A crawler runs on oil-filled rollers. Each roller's shell is made of two equal pieces, joined for good and oil-tight at its middle plane. This is one of them; 2,400 are needed a year.

Distances are from that plane:
- The chain's links run on it between 22 and 60 mm, with their running faces 55 mm from the axis. The roller must keep them from wandering outward.
- A centring ring, 68 mm across and 9.6 mm long, lies inside the joint, half in each piece.
- A bronze bush, 42 mm outside, is pressed in from 27.2 mm outward. Its 46 mm flange lies between 59.2 and 62.2 mm.
- A floating face seal for a 54 mm housing, 11 mm deep, closes the end.
- A fixed mounting begins at 77 mm.
- Load: 10.5 kN on this half, and up to 7 kN sideways.
- Mud and stones, -20 to 50 °C. Speed up to 100 rpm.

Links grind on the tread in grit, so it must be hard over a tough core: 42CrMo4, induction-hardened once the pair is welded. At 2,400 a year an upset forging pays, and puts metal where the flange is. The rest is turned.

The tread runs from 19 to 63 mm, 3 mm beyond the links on each side. Outside it a flange of 134 mm stands about 12 mm above the tread. The end face at 76 mm clears the mounting by 1 mm. Toward the joint the shell drops to an 84 mm waist, where no link runs.

Splitting the shell lets me bore a 65 mm oil room behind the 42 mm bush seat, from the open inner end. The joint has a 4 mm bevel for the weld, over the centring ring.

The seal's housing has a lead-in, a small lip that keeps the rubber ring in, and a 10 degree ramp on which it rolls. The bush's seat is ground last, after welding and hardening.

CAD program (build123d, mm):

```python
"""Roller half. Two are centred on a backing ring, welded waist to waist at z = 0, and hardened as one; bushes and shaft go in from the ends afterwards."""

import math
from build123d import *

ROLLER_D, ROLLER_FLANGE_D, ROLLER_WAIST_D, ROLLER_HALF, ROLLER_TREAD = 110, 134, 84, 76, (19, 63)
JOURNAL_HALF = 62.5
BEARING_BUSH_D, BEARING_BUSH_L, THRUST_D, THRUST_T, END_PLAY, OIL_ROOM_D = 42, 35, 46, 3, 0.3, 65
BUSH_SEAT_U = (JOURNAL_HALF - END_PLAY - BEARING_BUSH_L, JOURNAL_HALF - END_PLAY - THRUST_T)
BACKING_D = 68
BACKING_SEAT = 5
FACE_SEAL_D = 54
POCKET_L, POCKET_RAMP, POCKET_LIP, POCKET_LIP_L = 11, 10, 0.5, 1.2  # the housing of a floating face seal: depth, angle of the ramp, height and length of the lip


def outline_of(*points):
    """A polygon that faces +z, whichever way round its corners are given."""
    area = sum(a[0] * b[1] - b[0] * a[1] for a, b in zip(points, points[1:] + points[:1]))
    return Face(Wire.make_polygon(points if area > 0 else points[::-1]))


def half_section(*points):
    """Points (radius, z) as the half section of a round piece."""
    with BuildSketch(Plane.XZ) as section:
        add(outline_of(*points))
    return section.sketch


def circles_at(part, radius, *heights):
    return [e for e in part.edges().filter_by(GeomType.CIRCLE) if abs(e.radius - radius) < 0.05 and any(abs(e.arc_center.Z - z) < 0.01 for z in heights)]


def seal_pocket(mouth, way, grow=0):
    """Corners (radius, z) of a face seal's housing, from its mouth: a lead-in, the lip that keeps the toric in, and the ramp that it rolls on."""
    lip, start = FACE_SEAL_D / 2 + grow, 2 * POCKET_LIP_L
    floor = lip + POCKET_LIP - (POCKET_L - start) * math.tan(math.radians(POCKET_RAMP))
    return [(r, mouth + way * deep) for r, deep in ((lip + 0.7, 0), (lip, 0.7), (lip, POCKET_LIP_L), (lip + POCKET_LIP, start), (floor, POCKET_L))]


def bearing_bore(grow=0):
    """Corners (radius, z) inside a wheel's end: the seal's housing, the room for the thrust faces, and the mouth of the bush's seat."""
    thrust, seat, shoulder = THRUST_D / 2 + grow + 0.5, BEARING_BUSH_D / 2 + grow, BUSH_SEAT_U[1]
    return [*seal_pocket(ROLLER_HALF, -1, grow), (thrust, ROLLER_HALF - POCKET_L), (thrust, shoulder), (seat + 0.5, shoulder), (seat, shoulder - 0.5)]


tread, waist, flange, room, inner = ROLLER_D / 2 - 0.1, ROLLER_WAIST_D / 2, ROLLER_FLANGE_D / 2, OIL_ROOM_D / 2, BUSH_SEAT_U[0]
with BuildPart() as half:
    revolve(half_section((BACKING_D / 2, 0), (waist - 4, 0), (waist, 4), (waist, 12), (tread, ROLLER_TREAD[0]), (tread, ROLLER_TREAD[1]), (flange, ROLLER_TREAD[1] + 3), (flange, ROLLER_HALF),
                         *bearing_bore(), (BEARING_BUSH_D / 2, inner), (room - 2, inner), (room, inner - 2), (room, BACKING_SEAT), (BACKING_D / 2, BACKING_SEAT)), Axis.Z)
    chamfer(circles_at(half, flange, ROLLER_HALF), 1)

result = half.part
```
